1,500 times a year, a vacuum tool has to be hung beside a robot's flange instead of in front of it. From the flange's face and axis: the flange has six M8 threads on a 100 mm circle, an 8 mm dowel midway between two of them, 50 mm off the axis on the side away from the tool, and a 62.97 mm centring ring that stands 10 mm proud and can slide 0.5 mm further in; the tool is a 10 mm plate that lies parallel to the axis, 80 mm to the side, and takes a row of M8 screws. Tool and workpiece weigh about 6 kg with their centre some 60 mm ahead of the flange and 45 mm off the axis toward one end of that row, and a hard stop loads them with about 5 g.

The job is a right angle: one face on the flange, one edge under the tool plate. A single block of 6061-T6, milled from sawn plate, makes both and has no joint between them.

It is 22 mm thick. That leaves 7 mm of metal on each side of the M8 threads in its edge, and a 13 mm seat under the flange screws once their heads are sunk 9 mm. The edge has four M8 threads, 32 mm apart. At 5 g the tool pulls with about 300 N at 49 mm from that row. Prying over half the thickness gives 300 × 49 / 11 = 1,340 N. With the pull itself that makes 1,640 N, or 410 N for each of the four screws. The tool's centre lies 45 mm toward one end of the row, which adds 300 × 45 × 48 / (2 × 16² + 2 × 48²) = 127 N to the last screw. Its 540 N is a small part of an M8 screw's preload.

A 63 mm recess, 10 mm deep, takes the centring ring, and a reamed 8 mm hole fits the dowel. The middle is bored through at 50 mm. The outline is 144 x 128 mm, enough to cover the flange's bolt circle and reach the tool plate.

The model, in CadQuery:

```python
"""Tool adapter."""

import cadquery as cq

PITCH = 1.25
LEAD = 0.5  # lead-in chamfer
FLANGE_RECESS = 63
ADAPTER_THICK = 22
TOOL_BACK = -80

plate = (
    cq.Workplane("YZ")
    .center((TOOL_BACK + 64) / 2, 0)
    .rect(64 - TOOL_BACK, 128)
    .extrude(ADAPTER_THICK)
    .edges("|X")
    .fillet(8)
)

# Counterbored tool bolts and the reamed dowel hole
plate = (
    plate.faces(">X")
    .workplane(origin=(0, 0, 0))
    .polarArray(50, 30, 360, 6)
    .cboreHole(9, 15, 9)
    .faces(">X")
    .workplane(origin=(0, 0, 0))
    .pushPoints([(50, 0)])
    .hole(8)
)

# Centre bore and flange recess
bore = (
    cq.Workplane("XY")
    .polyline([
        (0, 0),
        (0, FLANGE_RECESS / 2 + LEAD),
        (LEAD, FLANGE_RECESS / 2),
        (10, FLANGE_RECESS / 2),
        (10, 25),
        (ADAPTER_THICK - LEAD, 25),
        (ADAPTER_THICK, 25 + LEAD),
        (ADAPTER_THICK, 0),
    ])
    .close()
    .revolve(360, (0, 0), (1, 0))
)
plate = plate.cut(bore)

# Tapped M8 holes in the back edge, with their drill points
drill_size = 6.8
drill_depth = 18 + 3 * PITCH
tapped = (
    cq.Workplane("XY", origin=(ADAPTER_THICK / 2, TOOL_BACK, 0))
    .polyline([
        (0, 0),
        (4, 0),
        (4, 18),
        (drill_size / 2, 18),
        (drill_size / 2, drill_depth),
        (0, drill_depth + 0.3 * drill_size),
    ])
    .close()
    .revolve(360, (0, 0), (0, 1))
)
for z in (-48, -16, 16, 48):
    plate = plate.cut(tapped.translate((0, 0, z)))

result = plate
```
